This is the moving half of a drone arm's fold; 240 a year. Datum: the arm's axis at the joint plane, x outward, y toward the hinge pin.

The fixed half bears at x = 0 on two lands, 12 mm wide, 17 to 25 mm above and below the axis. Its lugs stand 26 mm apart round an 8 mm pin at y = 36. Two bushes, 10 mm outside with 1 mm flanges, go in this part. An M8 lock screw runs along x at y = -40. Its disc spring presses with 4500 N at x = 17, and a 12 mm clip, 0.4 mm behind the joint plane when locked, must stop it after seven turns of 1.25 mm.

A 5 mm plunger at x = -2.2, y = 48.3 locks the arm open and at 128°. There the part must stop against a flat on the fixed half at y = 22.

Outward it holds a 40 mm tube. Leads need a 24 mm bore. Thrust is 220 N at x = 520.

Thrust bends the joint by 114 N m, and the lock's pull comes on top, so I mill this from 7075-T6, in three set-ups.

A 17 mm flange joins barrel, hinge lug and lock ear. The lug is 23.8 mm wide, which leaves 0.1 mm a side beside the bushes' flanges. The ear's hole is 8.6 mm, so the screw can tilt slightly as the joint closes. A 13 mm counterbore, 8.35 mm deep, gives the clip its seven turns and then stops it.

Two plunger holes lie 12.5 mm from the pin, 128° apart. The open one is 5.4 mm, so the plunger stays free when the lock shifts the part; the other is 5.2. A nose on the lug meets the flat when folded.

The tube goes 58 mm into a 40.2 mm bore for glue. The sleeve alone would see about 30 MPa at the flange. A 4 mm cross bolt, on two flats, backs up the glue.

CAD program (CadQuery, mm):

```python
"""Tongue."""

import math
import cadquery as cq

sin, cos = (lambda a, f=f: f(math.radians(a)) for f in (math.sin, math.cos))
LEAD_IN = 0.4
FOLD = 128
BOND = 0.1
HINGE_D = 50
HINGE_BORE = 24
TONGUE_FLANGE = 17
TONGUE_L = 70
SLEEVE_D = 46
SLEEVE_FLAT = 22
PIN_Y = 36
KNUCKLE_R = 8.5
KNUCKLE_IN = 13
BUSH_D = 10
BUSH_FLANGE, END_PLAY, STOP_FLAT = 1, 0.1, 22
TONGUE_HALF = KNUCKLE_IN - END_PLAY - BUSH_FLANGE
CATCH_R = 12.5
CATCH_ANGLE = 100
CATCH_HOLES = (5.4, 5.2)
CATCHES = [(CATCH_R * cos(a), PIN_Y + CATCH_R * sin(a)) for a in (CATCH_ANGLE, CATCH_ANGLE - FOLD)]
LOCK_Y = 40
EAR_END = 49
EAR_HALF = 10
LOCK_PITCH = 1.25
LOCK_TURNS = 7
LOCK_HOLE = 8.6
CLIP_ROOM = 13
CLIP_Z = 0.4
CLIP_WAY = LOCK_TURNS * LOCK_PITCH - CLIP_Z
CROSS_BOLT_X, CROSS_BOLT_HOLE, TUBE_SEAT = 45, 4.1, 12
TUBE_D = 40


def hinge_flange(lug, reach):
    """A hinge half across the arm: barrel, the lug for the pin, and the ear of the lock."""
    ear = (
        cq.Workplane("YZ")
        .center(-EAR_END / 2, 0)
        .rect(EAR_END, 2 * EAR_HALF)
        .extrude(TONGUE_FLANGE)
        .edges("|X")
        .fillet(EAR_HALF - 1)
    )
    pin_lug = cq.Workplane("YZ").center(reach / 2, 0).rect(reach, 2 * lug).extrude(TONGUE_FLANGE)
    return (
        cq.Workplane("YZ")
        .circle(HINGE_D / 2)
        .extrude(TONGUE_FLANGE)
        .union(ear)
        .union(pin_lug)
        .edges("|X")
        .filter(lambda e: abs(math.hypot(e.Center().y, e.Center().z) - HINGE_D / 2) < 0.01 and abs(e.Center().z) > 1)
        .fillet(5.5)
    )


def tongue_knuckle():
    """Its nose meets the flat on the fixed half when the arm is folded."""
    gap, normal, top = PIN_Y - STOP_FLAT, 270 - FOLD, 17.5
    nose = [((gap - top * sin(normal)) / cos(normal), PIN_Y + top), (-KNUCKLE_R, PIN_Y + (gap + KNUCKLE_R * cos(normal)) / sin(normal))]
    return (
        cq.Workplane("XY", origin=(0, 0, -TONGUE_HALF))
        .polyline([(TONGUE_FLANGE, PIN_Y - KNUCKLE_R), (TONGUE_FLANGE, PIN_Y + 7), (7, PIN_Y + top), *nose, (-KNUCKLE_R, PIN_Y - KNUCKLE_R)])
        .close()
        .extrude(2 * TONGUE_HALF)
        .edges("|Z")
        .edges("not >X")
        .fillet(3.3)
    )


def sleeve():
    flats = cq.Workplane("YZ").rect(SLEEVE_D, 2 * SLEEVE_FLAT).extrude(TONGUE_L)  # seats for the cross bolt
    return cq.Workplane("YZ").circle(SLEEVE_D / 2).extrude(TONGUE_L).intersect(flats)


body = hinge_flange(TONGUE_HALF, PIN_Y).union(sleeve()).union(tongue_knuckle())
body = (
    body.copyWorkplane(cq.Workplane("YZ", origin=(TONGUE_L, 0, 0)))
    .pushPoints([(0, 0)])
    .cboreHole(HINGE_BORE, TUBE_D + 2 * BOND, TONGUE_L - TUBE_SEAT, TONGUE_L)
)
body = body.faces(">X").edges("%CIRCLE").edges(cq.selectors.RadiusNthSelector(0)).chamfer(LEAD_IN)
body = (
    body.copyWorkplane(cq.Workplane(cq.Plane(origin=(0, -LOCK_Y, 0), xDir=(0, 1, 0), normal=(-1, 0, 0))))
    .pushPoints([(0, 0)])
    .cboreHole(LOCK_HOLE, CLIP_ROOM, CLIP_WAY, TONGUE_FLANGE)
)
for place, d in zip(CATCHES, CATCH_HOLES):
    body = body.cut(cq.Workplane("XY").pushPoints([place]).circle(d / 2).extrude(TONGUE_HALF, both=True))
body = body.cut(cq.Workplane("XY").center(0, PIN_Y).circle(BUSH_D / 2).extrude(HINGE_D / 2, both=True))
body = body.cut(cq.Workplane("XY").center(CROSS_BOLT_X, 0).circle(CROSS_BOLT_HOLE / 2).extrude(HINGE_D / 2, both=True))

result = body
```
